- Job: slides across the rail under an overhead vehicle's deck and carries the turning hoist.
- Datum: turning axis; x along the rail, y across.
- Above: four guide blocks at (±120, ±65), M3 threads 4 deep at ±12.5 in x, ±10 in y.
- Below: slewing ring, 95 outside, turning part 64; eight M4 screws on an 83 circle, the first at 22.5°.
- Below: worm hangers, M4 at (±44, −60.5) and (±44, −80.5).
- Ball nut below (−166, 0), M4 at ±11, ±10. Fixed hangers face it at y ±48, from x −188 to −144; travel must end on them at ±30.
- A 10 mm post on the hoist, 80 from the axis toward +y, must stop at ±10°.
- Sensor M3 at (9, 90); cable holders M4 at (128, 0), (82, 68).
- Load: 1,400 N downward if a pod snags.
- Clean room; 300 a year.

The plate joins two stages, so nearly every hole belongs to a neighbour. I mill it from 10 mm 6061-T6 plate.

The body is 280 × 190 mm. A lug 36 mm wide reaches to the ball nut, and its sides stand at y ±18. They meet the hangers at ±48 after exactly 30 mm, so no separate stops are needed. An arc slot 10.4 mm wide does the same for the turning post.

The guide blocks' threads are only 4 mm deep. Their screw heads are sunk 3.5 mm from below, so that an M3 × 10 enters 3.5 mm. The 68 mm centre hole clears the turning ring by 2 mm all round.

Two slots, 110 × 36 mm, lighten the plate. The slewing ring stiffens the middle. At the weakest section outside it, 52 mm from the guide blocks' middle, 86 mm of width remains: 700 N × 52 mm over 1,435 mm³ is 25 MPa in a snag, far below yield.

The model, in build123d:

```python
"""Shift plate."""

import math
from build123d import *

def grid(xs, ys):
    return [(x, y) for x in xs for y in ys]


def both(half, middle=0):
    return (middle - half, middle + half)


def polar(radius, angle):
    return (radius * math.cos(math.radians(angle)), radius * math.sin(math.radians(angle)))


def circle(diameter, count, start=0):
    return [polar(diameter / 2, start + 360 * k / count) for k in range(count)]


def swung(points, angle):
    c, s = polar(1, angle)
    return [(c * x - s * y, s * x + c * y, *radius) for x, y, *radius in points]


def about(centres, pattern):
    return [(cx + x, cy + y) for cx, cy in centres for x, y in pattern]


def mount_screws(mounts):
    return [spot for x, y, heading, _ in mounts.values() for spot in about([(x, y)], swung([MOUNT_SCREW], heading))]


CLEAR = {2.5: 2.9, 3: 3.4, 4: 4.5, 5: 5.5, 6: 6.6}
GUIDE = {12: (8, 25, 13, 35, 27, grid(both(7.5), both(10))), 15: (10, 40, 16, 43, 32, grid(both(10), both(12.5)))}
HANGER = {28: (27, 32, 8, 10), 42: (38, 44, 10, 14)}
SENSOR_W = 8
SENSOR_FACE = 9
SENSOR_GAP = 1
SENSOR_ASIDE = SENSOR_W / 2 + SENSOR_GAP
MOUNT_SCREW = (-9, 0)
SHIFT_T = 10
SHIFT_RAIL_X = 120
SHIFT_BLOCKS = grid(both(SHIFT_RAIL_X), both(65))
SHIFT_BLOCK_SCREWS = about(SHIFT_BLOCKS, [(y, x) for x, y in GUIDE[15][5]])
BALL_SCREW_X = -166
SHIFT_LUG = 18
BALL_NUT_SCREWS = grid(both(11), both(10))
TURN = 10
RING_SPLIT = 64
RING_OUTER_SCREWS = circle(83, 8, 22.5)
MODULE = 1.5
WORM_WHEEL_TEETH = 80
WORM_D = 21
WORM_Y = -(MODULE * WORM_WHEEL_TEETH + WORM_D) / 2
WORM_HANGER_X = 40
WORM_HANGER_SCREWS = grid(both(WORM_HANGER_X + HANGER[28][2] / 2), both(HANGER[28][3], WORM_Y))
TURN_STOP_R = 80
TURN_STOP_D = 10
TURN_SENSOR = (SENSOR_FACE, TURN_STOP_R + TURN_STOP_D / 2 + SENSOR_ASIDE)  # sees the stop post
STAGE_MOUNTS = {"turn": (91, 68, 0, 7)}
STAGE_CLIP = (128, 0)
UP = (0, 0, 1)
FAR = (0, 1, 0)
RIGHT = (1, 0, 0)
CENTRE = [(0, 0)]
CUT = Mode.SUBTRACT


def outline(points):
    """A sketch through corners (x, y) or (x, y, radius)."""
    with BuildSketch() as sketch:
        Polygon(*[p[:2] for p in points], align=None)
        for x, y, *radius in points:
            if radius:
                fillet(sketch.vertices().sort_by_distance((x, y, 0))[0], radius[0])
    return sketch.sketch


def mirrored_y(half):
    """Closes an outline that is given on one side of the x axis."""
    return half + [(x, -y, *r) for x, y, *r in reversed(half)]


def push(sketch, span, axis="Z", mode=Mode.ADD):
    """Extrudes a sketch over a span. Its coordinates are y, z along X; x, z along Y; x, y along Z."""
    start, end = sorted(span)
    plane, way = {"X": (Plane.YZ.offset(start), RIGHT), "Y": (Plane.XZ.offset(-start), FAR), "Z": (Plane.XY.offset(start), UP)}[axis]
    extrude(plane * sketch, end - start, dir=way, mode=mode)


def prism(points, span, axis="Z", mode=Mode.ADD):
    push(outline(points), span, axis, mode)


def rod(diameter, span, at=CENTRE, axis="Z", mode=Mode.ADD):
    with BuildSketch() as sketch:
        with Locations(*at):
            Circle(diameter / 2)
    push(sketch.sketch, span, axis, mode)


def holes(diameter, span, at=CENTRE, axis="Z"):
    rod(diameter, span, at, axis, CUT)


def slots(length, width, span, at=CENTRE, axis="Z", angle=0, mode=CUT):
    with BuildSketch() as sketch:
        with Locations(*at):
            SlotOverall(length, width, rotation=angle)
    push(sketch.sketch, span, axis, mode)


def stop_slot(pin, centre, radius, toward, swing, thickness):
    """An arc whose ends stop a pin so many degrees to each side."""
    with BuildSketch() as sketch:
        with BuildLine(mode=Mode.PRIVATE):
            arc = CenterArc(centre, radius, toward - swing, 2 * swing)
        SlotArc(arc, pin + 0.4)
    push(sketch.sketch, (0, thickness), mode=CUT)


through, edge, lug = (0, SHIFT_T), SHIFT_RAIL_X + 20, BALL_SCREW_X - 17
with BuildPart() as part:
    prism(mirrored_y([(edge, 95, 8), (-edge, 95, 8), (-edge, SHIFT_LUG, 3), (lug, SHIFT_LUG, 3)]), through)
    holes(RING_SPLIT + 4, through)
    slots(110, 36, through, grid(both(78), [0]), angle=90)
    stop_slot(TURN_STOP_D, (0, 0), TURN_STOP_R, 90, TURN, SHIFT_T)
    holes(4, through, [*RING_OUTER_SCREWS, STAGE_CLIP, *mount_screws(STAGE_MOUNTS)])
    holes(3, through, [TURN_SENSOR])
    holes(CLEAR[3], through, SHIFT_BLOCK_SCREWS)
    holes(6.5, (0, 3.5), SHIFT_BLOCK_SCREWS)
    holes(CLEAR[4], through, WORM_HANGER_SCREWS + about([(BALL_SCREW_X, 0)], BALL_NUT_SCREWS))

result = part.part
```
